Please design the pinion and the shank that drives it. Positions run forward from the gearbox's middle plane, in mm.

- Hollow shaft round the shank: bore 30 from −76 to −48, squeezed on from outside; bore 31 from −46 to its end face at 51.
- Roller bearing: inner ring 35 × 14 from 83.5. It must leave forwards with the shaft, through rollers on a 42 circle.
- Seal: lip for 45, from 99.5 to 106.5.
- Rack: from 118 to 142, normal module 2.5, 20°, right-hand helix of 19.53°, pitch 8.333 along the bar.

One turn must move the drive 166.7 mm along the rack. The shaft carries 150 N m, with 5.65 kN along the rack, 2.2 kN away from it and 2.0 kN endways, reversing. We can hob but not grind gear teeth. 1,500 a year.

166.7 mm a turn at 8.333 mm pitch means 20 teeth, left-hand, 58 mm over the tips. I make pinion and shank in one piece of 16MnCr5: turned, hobbed, case-hardened, then ground on the journals. The flanks stay as hobbed. The teeth are 25 mm wide to cover the 24 mm rack.

The 45 mm seal collar lies just under the 46.8 mm tooth root, so the hob runs out freely. The bearing seat is 35.02 mm, tight enough that the ring does not creep. Bending there is about 260 N m, or 62 MPa.

Behind the bearing's seat nothing exceeds 34.8 mm, so its ring slides on from the rear; a snap ring in a groove holds it. A shoulder at 51 stops the shaft endways. The shank is 30.98 mm at the front guide and 29.99 mm under the clamp, and runs free between them.

CAD program (CadQuery, mm):

```python
"""Pinion shaft."""

import math
import cadquery as cq


def tan(degrees):
    return math.tan(math.radians(degrees))


PRESSURE_ANGLE = 20
EDGE = 0.5  # lead-in and broken edge
RELIEF, RELIEF_DEPTH = 0.75, 0.3  # radius and depth of the undercut at a ground shoulder
SLIP = 0.02  # play of a spigot, off the shaft
ROLLER_TIGHT = 0.02  # top of m5, on which the roller bearing's inner ring doesn't creep
DRILL_POINT = 140
SNOUT_BEARING = (35, 62, 14)
SNOUT_SEAL = (45, 62, 7)
PINION_CLIP = (33.7, 1.5, 1.6, 2.35)  # snap ring SW 35, which passes through the rollers
MODULE, PINION_TEETH, RACK_TEETH = 2.5, 20, 120
RACK_LENGTH = 1000
RACK_PITCH = RACK_LENGTH / RACK_TEETH
HELIX = math.degrees(math.acos(math.pi * MODULE / RACK_PITCH))  # 19 deg 31' 42"
PINION_PITCH_D = PINION_TEETH * RACK_PITCH / math.pi
PINION_D, PINION_WIDTH, PINION_END, PINION_BACKLASH = 58, 25, 142, 0.1
SNOUT_BEARING_AT = 83.5
SNOUT_CLIP_AT = SNOUT_BEARING_AT + SNOUT_BEARING[2]
ROLLER_SEAT_D = SNOUT_BEARING[0] + ROLLER_TIGHT
SHAFT_REAR, SHAFT_FRONT = -76, 51
CLAMP_BORE = 30
GUIDE_BORE = 31
SHANK_D, GUIDE_D, GUIDE_AT, STOP_D = CLAMP_BORE - SLIP / 2, GUIDE_BORE - SLIP, 28, 34.8
CENTRE_HOLE, CENTRE_CONE, CENTRE_DEPTH = 4, 8.5, 8  # DIN 332 A
PINION_BACK = PINION_END - PINION_WIDTH
PINION_SHANK = [
    (SHANK_D, SHAFT_REAR, 1), (SHANK_D, GUIDE_AT - 2), (GUIDE_D, GUIDE_AT), (GUIDE_D, SHAFT_FRONT, -RELIEF), (STOP_D, SHAFT_FRONT, EDGE),
    (STOP_D, SNOUT_BEARING_AT - 8), (ROLLER_SEAT_D, SNOUT_BEARING_AT - 6),
    (ROLLER_SEAT_D, SNOUT_CLIP_AT, -RELIEF), (SNOUT_SEAL[0], SNOUT_CLIP_AT, 2), (SNOUT_SEAL[0], PINION_BACK, -1),
    (PINION_D, PINION_BACK, 1), (PINION_D, PINION_END, 1)]
PINION_GROOVE = (PINION_CLIP[0], SNOUT_BEARING_AT - PINION_CLIP[2], PINION_CLIP[2])
PINION_RELIEFS = [(GUIDE_BORE, SHAFT_FRONT - RELIEF), (SNOUT_BEARING[0], SNOUT_CLIP_AT - RELIEF)]


def half_section(corners):
    """Half the section of a turned shape, with its chamfers and radii."""
    points = [(c[0] / 2, c[1]) for c in corners]
    section = cq.Sketch().polygon(points + points[:1])
    for d, z, size in (c for c in corners if len(c) == 3):
        section.reset().vertices(cq.selectors.NearestToPointSelector((d / 2, z, 0)))
        if size > 0:
            section.chamfer(size)
        else:
            section.fillet(-size)
    return section.reset()


def groove(floor, z, width, depth=2):
    """Ring that cuts a groove in a shaft."""
    return (
        cq.Workplane("XY", origin=(0, 0, z))
        .circle(floor / 2 + depth)
        .circle(floor / 2)
        .extrude(width)
    )


def undercut(seat, z):
    return (
        cq.Workplane("XZ")
        .moveTo(seat / 2 - RELIEF_DEPTH + RELIEF + 0.5, z)
        .slot2D(1 + 2 * RELIEF, 2 * RELIEF)
        .revolve(360, (0, 0, 0), (0, 1, 0))
    )


def gear_section(teeth, module, helix, backlash):
    """Transverse section of a helical involute gear, a tooth on +x; its tips stand a little over the blank."""
    stretch = 1 / math.cos(math.radians(helix))
    pitch_r, angle = teeth * module * stretch / 2, math.atan(tan(PRESSURE_ANGLE) * stretch)
    base_r, root_r, tip_r = pitch_r * math.cos(angle), pitch_r - 1.25 * module, pitch_r + 1.1 * module

    def half_tooth(r):
        roll = math.acos(min(base_r / r, 1))
        return (math.pi * module * stretch - 2 * backlash) / (4 * pitch_r) + math.tan(angle) - angle - math.tan(roll) + roll

    def point(r, a):
        return r * math.cos(a), r * math.sin(a)

    radii = [base_r + (tip_r - base_r) * (k / 6) ** 1.5 for k in range(7)]
    step, foot = 2 * math.pi / teeth, half_tooth(base_r)
    section = cq.Workplane("XY").moveTo(*point(root_r, -foot))
    for a in (k * step for k in range(teeth)):
        section = (
            section
            .lineTo(*point(base_r, a - foot))
            .spline([point(r, a - half_tooth(r)) for r in radii[1:]], includeCurrent=True)
            .lineTo(*point(tip_r, a + half_tooth(tip_r)))
            .spline([point(r, a + half_tooth(r)) for r in radii[-2::-1]], includeCurrent=True)
            .lineTo(*point(root_r, a + foot))
            .threePointArc(point(root_r, a + step / 2), point(root_r, a + step - foot))
        )
    return section.close()


def twisted(section, z0, z1, lead):
    """The section, as it lies at z = 0, screwed from z0 to z1; a negative lead is left-handed."""
    return (
        section.twistExtrude(z1 - z0, 360 * (z1 - z0) / lead)
        .rotate((0, 0, 0), (0, 0, 1), 360 * z0 / lead)
        .translate((0, 0, z0))
    )


def centre_hole():
    hole, cone, depth = CENTRE_HOLE, CENTRE_CONE, CENTRE_DEPTH
    return (
        cq.Workplane("XZ")
        .polyline([
            (0, 0), (cone / 2, 0), (hole / 2, (hole - cone) / 2 / tan(30)),
            (hole / 2, -depth), (0, -depth - hole / 2 / tan(DRILL_POINT / 2))])
        .close()
        .revolve(360, (0, 0, 0), (0, 1, 0))
    )


shaft = (
    cq.Workplane("XZ")
    .placeSketch(half_section([(0, SHAFT_REAR), *PINION_SHANK, (0, PINION_END)]))
    .revolve(360, (0, 0, 0), (0, 1, 0))
)

teeth = twisted(
    gear_section(PINION_TEETH, MODULE, HELIX, PINION_BACKLASH),
    -1, PINION_WIDTH + 1, -math.pi * PINION_PITCH_D / tan(HELIX))
gaps = (
    cq.Workplane("XY")
    .circle(PINION_D / 2 + 1)
    .extrude(PINION_WIDTH)
    .cut(teeth)
    .translate((0, 0, PINION_BACK))
)
shaft = shaft.cut(gaps)

shaft = shaft.cut(groove(*PINION_GROOVE))
for relief in PINION_RELIEFS:
    shaft = shaft.cut(undercut(*relief))

shaft = shaft.cut(centre_hole().translate((0, 0, PINION_END)))
shaft = shaft.cut(centre_hole().rotate((0, 0, 0), (1, 0, 0), 180).translate((0, 0, SHAFT_REAR)))

result = shaft
```
